The rear boom of a palletizing robot is a rectangular tube with a long fork at its lower end. You design the fork's side, two per boom and 200 a year.

Datum: the lowest pivot, with x up the boom. A second pivot lies at x = 220. Both need a 50 mm bore, square to the boom and in line with the other side's. On one side of the fork, four M6 screws on a 68 mm circle hold a shaft flange at each pivot. The fork is 100 mm wide inside, which is also the tube's width; the tube is 80 mm deep and starts at x = 378. The fork swings through an opening in a carriage that leaves 74 mm from the boom's middle to each side.

The lowest pivot can be hit with 40 kN, at up to 60° to the boom, shared by both sides. The boom bends most at the second pivot.

Across the boom, the blow is 40 x sin 60° = 34.6 kN. At the second pivot, 220 mm up, that makes 7.6 kN m, just where a 50 mm hole weakens the section. Two cheeks of 96 x 19 mm have 50 cm³ left there, so the bending stress is about 152 MPa. S355 gives more than twice that.

The cheek is a flat laser-cut plate, welded to the tube's side. At 19 mm thick its outer face lies 69 mm from the boom's middle, 5 mm inside the opening. One end is round about the lowest pivot. The plate reaches 600 mm up from the lowest pivot and is 648 mm long overall, so 222 mm of it lie along the tube for the weld. Its far outer edge has a 12 mm bevel.

Welding would pull the bores out of line, so both are finished afterwards, together with the other side's. Four M6 threads surround each, on both sides of the fork, so that one part serves for both.

The model, in build123d:

```python
"""Heel cheek."""

from math import cos, radians, sin
from build123d import *

T19 = 19.05


def polar(r, angle, about=(0, 0)):
    return about[0] + r * cos(radians(angle)), about[1] + r * sin(radians(angle))


def bolt_circle(d, count, first=0):
    return [polar(d / 2, first + k * 360 / count) for k in range(count)]


BOOM = 1100
RATIO = 5
HEEL = BOOM / RATIO
SLEEVE = 50
PIVOT_BOLTS = bolt_circle(68, 4, 45)
CHEEK_W = 96
CHEEK_BEVEL = 12
HEEL_CHEEK_L = 600


def holes(d, points, depth=None, on=Plane.XY):
    with Locations(on), Locations(*points):
        Hole(d / 2, depth)


def moved(points, by):
    return [(x + by[0], y + by[1]) for x, y in points]


length = HEEL_CHEEK_L
pivots = [(0, 0), (HEEL, 0)]

with BuildPart() as part:
    with BuildSketch():
        Rectangle(length, CHEEK_W, align=(Align.MIN, Align.CENTER))
        Circle(CHEEK_W / 2)
    extrude(amount=T19)
    chamfer(part.edges().group_by(Axis.X)[-1].sort_by(Axis.Z)[-1], CHEEK_BEVEL)
    holes(SLEEVE, pivots)
    holes(6, [p for at in pivots for p in moved(PIVOT_BOLTS, at)])

result = part.part
```
